A robotic fish has its controls in a recess in its back, and this tub forms that recess, flush with an ABS hull of 42.5 mm radius, which tapers from 45 mm ahead of the tub's middle to 37.8 mm at 57 mm aft. Measured from the tub's middle, it takes an M5 vent 49 mm ahead and 4 mm to starboard, a 12 mm valve 29 mm ahead, a 16 mm beacon 4 mm ahead, a 16 mm switch 19 mm aft, and 6 mm lamps 36.5 and 49 mm aft; the switch stands 15 mm above the floor and must stay below the skin. Underneath, a wire loom 18 mm to port needs tying 3.5 mm below the hull's axis at 40 and 29 mm ahead, and 6.5 mm above it at 20 mm ahead and 47 mm aft, while gas in the hull may press outward at 0.3 bar; 500 a year.

Five panel holes, a vent boss and tie points in one watertight tub suit a moulding, and ABS bonds well to an ABS hull. A separate tub also keeps these shapes out of the hull's mould.

The floor is 112 × 26 mm and lies 16 mm above the axis, deep enough to sink the switch. At 3 mm thick it sees 0.03 × 26² / (2 × 3²) = 1.1 MPa before the holes. The walls are 2.5 mm and lean 3° to draw from the tool; each side has a 3 mm ledge.

A lip 5 mm wide and 1.5 mm thick is bonded flush into the hull. Gas pushes the tub out with about 140 N, which is 0.09 MPa on roughly 1600 mm² of glue.

A boss under the floor gives the vent 11 mm of thread. Ribs carry the port wall downward, drilled for the cable ties.

The part in FreeCAD (millimetres):

```python
"""Well. The origin lies on the hull's axis below the tub's middle, with x aft, y to starboard and z up; the constants give stations aft of the fish's nose, with the tub's middle at 249."""

import math
import FreeCAD as App
import Part
from FreeCAD import Vector

HULL_R = 42.5
DOME_L = 65
RING_W = 15
FRONT_L = 77
BAND_W = 7
REAR_L = 196
FRONT_X = DOME_L + RING_W
BAND_X = FRONT_X + FRONT_L
REAR_X = BAND_X + BAND_W
TAPER_X = 40  # where the barrel begins to close, from the shell's front
STERN_R = 31.5
WELL_X, WELL_L, WELL_W, WELL_CORNER = 249, 112, 26, 2
LEDGE_Z, LEDGE_W = 30, 3  # a step in both side walls
DECK_Z, DECK_T, WELL_WALL = 16, 3, 2.5  # the floor lies under the waterline, so the well has no drain: its rim keeps the pool out, and splashes are tipped out
WELL_TAPER = math.tan(math.radians(3))
WELL_LIP, WELL_LIP_T = 5, 1.5  # the well is a moulding of its own, whose lip is bonded flush into a rebate
WELL_ROUND = 0.7
VENT_AT = (200, 4)
VENT_M = 5
VENT_BOSS_D, VENT_BOSS_H = 9, 8
VALVE_X, BEACON_X, SWITCH_X, LAMP_X = 220, 245, 268, (285.5, 298)
VALVE_D, BEACON_D, SWITCH_D, LAMP_D = 12, 16, 16, 6
DECK_BARRELS = [(VALVE_X, VALVE_D), (BEACON_X, BEACON_D), (SWITCH_X, SWITCH_D), *[(x, LAMP_D) for x in LAMP_X]]
DECK_PLAY = 0.2
LOOM_Z = -3.5
LOOM_TIE_HOLE = 3.4
LOOM_TIE_UP = 4
LOOM_TIE_EDGE = 1
LUG_Y, LUG_T, LUG_END = -15, 2.1, 4  # the lugs' outer face, their root, and how far they reach past a tie
LUG_TIE_X = (209, 220)
RUN_TIE_X = (229, 296)
RUN_Z = 6.5


def rear_skin(under=0.0):
    """The rear hull's outside, or a surface so far under it, as one solid."""
    shoulder = Vector(TAPER_X, HULL_R - under, 0)
    stern = Vector(REAR_L, STERN_R - under, 0)
    # the arc leaves the shoulder parallel to the axis
    run, drop = stern.x - shoulder.x, shoulder.y - stern.y
    radius = (run**2 + drop**2) / (2 * drop)
    half = math.atan2(drop, run)
    middle = shoulder + Vector(radius * math.sin(half), -radius * (1 - math.cos(half)), 0)
    outline = Part.makePolygon([stern, Vector(REAR_L, 0, 0), Vector(0, 0, 0), Vector(0, shoulder.y, 0), shoulder])
    arc = Part.Arc(shoulder, middle, stern).toShape()
    profile = Part.Face(Part.Wire(outline.Edges + [arc]))
    return profile.revolve(Vector(0, 0, 0), Vector(1, 0, 0), 360)


def rounded_rectangle(length, width, radius, x, z):
    """A level wire with its middle at x and height z."""
    dx, dy = length / 2 - radius, width / 2 - radius
    arcs = []
    for i, (sx, sy) in enumerate(((1, 1), (-1, 1), (-1, -1), (1, -1))):
        centre = Vector(x + sx * dx, sy * dy, z)
        arcs.append(Part.makeCircle(radius, centre, Vector(0, 0, 1), 90 * i, 90 * (i + 1)))
    edges = []
    for i, arc in enumerate(arcs):
        following = arcs[(i + 1) % 4]
        edges += [arc, Part.makeLine(arc.Vertexes[-1].Point, following.Vertexes[0].Point)]
    return Part.Wire(edges)


def well_block(grow, bottom, x=0, rounding=0.0, ledge=LEDGE_W):
    """The well's tapered room from bottom up past the hull, larger all round by grow, and at its sides by ledge."""
    sections = []
    for z in (bottom, HULL_R + 5):
        out = grow + (z - DECK_Z) * WELL_TAPER
        sections.append(rounded_rectangle(WELL_L + 2 * out, WELL_W + 2 * (out + ledge), WELL_CORNER + out, x, z))
    block = Part.makeLoft(sections, True, True)
    if rounding:
        block = block.makeFillet(rounding, [e for e in block.Edges if abs(e.CenterOfMass.z - bottom) < 1e-3])
    return block


def well_lip(play=0.0, x=0):
    """All that lies outside the lip's underside, for a well whose middle is at x."""
    skin = rear_skin(WELL_LIP_T + play).translated(Vector(x + REAR_X - WELL_X, 0, 0))
    return well_block(WELL_WALL + WELL_LIP + play, DECK_Z, x).cut(skin)


def well_ties():
    """Station and height of the wires at each tie under the well."""
    return [*[(x, LOOM_Z) for x in LUG_TIE_X], *[(x, RUN_Z) for x in RUN_TIE_X]]


def lug_holes():
    return [
        Part.makeCylinder(LOOM_TIE_HOLE / 2, LUG_T, Vector(x - WELL_X, LUG_Y, z + LOOM_TIE_UP), Vector(0, 1, 0))
        for x, z in well_ties()
    ]


def well_lugs():
    """Two ribs that carry the port wall on downward: a stepped one for the loom's two low ties and the higher tie next to them, and a short one astern."""
    root, (near, far) = DECK_Z - 1, RUN_TIE_X
    lugs = []
    for first, last, z in ((*LUG_TIE_X, LOOM_Z), (LUG_TIE_X[-1], near, RUN_Z), (far, far, RUN_Z)):
        low = z - LOOM_TIE_EDGE
        inset = (root - low) * math.tan(math.radians(0.6))
        x1, x2 = first - WELL_X - LUG_END, last - WELL_X + LUG_END
        y1, y2 = LUG_Y, LUG_Y + LUG_T
        # the wedge narrows along its y, which is then turned to point down
        lug = Part.makeWedge(x1, -root, y1, y1 + inset, x1 + inset, x2, -low, y2, y2 - inset, x2 - inset)
        lug.rotate(Vector(0, 0, 0), Vector(1, 0, 0), -90)
        lugs.append(lug)
    return lugs[0].fuse(lugs[1:]).removeSplitter()


def well_outside():
    """The well with its lip, its vent boss and the loom's lugs, solid."""
    tub = well_block(WELL_WALL, DECK_Z - DECK_T, rounding=WELL_WALL, ledge=0)
    boss = Part.makeCone(
        VENT_BOSS_D / 2 - VENT_BOSS_H * WELL_TAPER,
        VENT_BOSS_D / 2,
        VENT_BOSS_H,
        Vector(VENT_AT[0] - WELL_X, VENT_AT[1], DECK_Z - DECK_T - VENT_BOSS_H),
    )
    for piece in (well_block(WELL_WALL, LEDGE_Z - WELL_WALL), well_lip(), well_lugs(), boss):
        tub = tub.fuse(piece).removeSplitter()
    return tub


def well_moulding(vent=VENT_M):
    well = well_outside()
    well = well.common(rear_skin().translated(Vector(REAR_X - WELL_X, 0, 0)))  # the rim is flush with the hull
    well = well.cut(well_block(0, DECK_Z, rounding=WELL_ROUND, ledge=0)).removeSplitter()
    well = well.cut(well_block(0, LEDGE_Z)).removeSplitter()
    for x, d in DECK_BARRELS:
        well = well.cut(Part.makeCylinder((d + DECK_PLAY) / 2, DECK_T, Vector(x - WELL_X, 0, DECK_Z - DECK_T)))
    depth = DECK_T + VENT_BOSS_H
    return well.cut(Part.makeCylinder(vent / 2, depth, Vector(VENT_AT[0] - WELL_X, VENT_AT[1], DECK_Z - depth)))


well = well_moulding()
for hole in lug_holes():
    well = well.cut(hole)

result = well.removeSplitter()
Part.show(result)
```
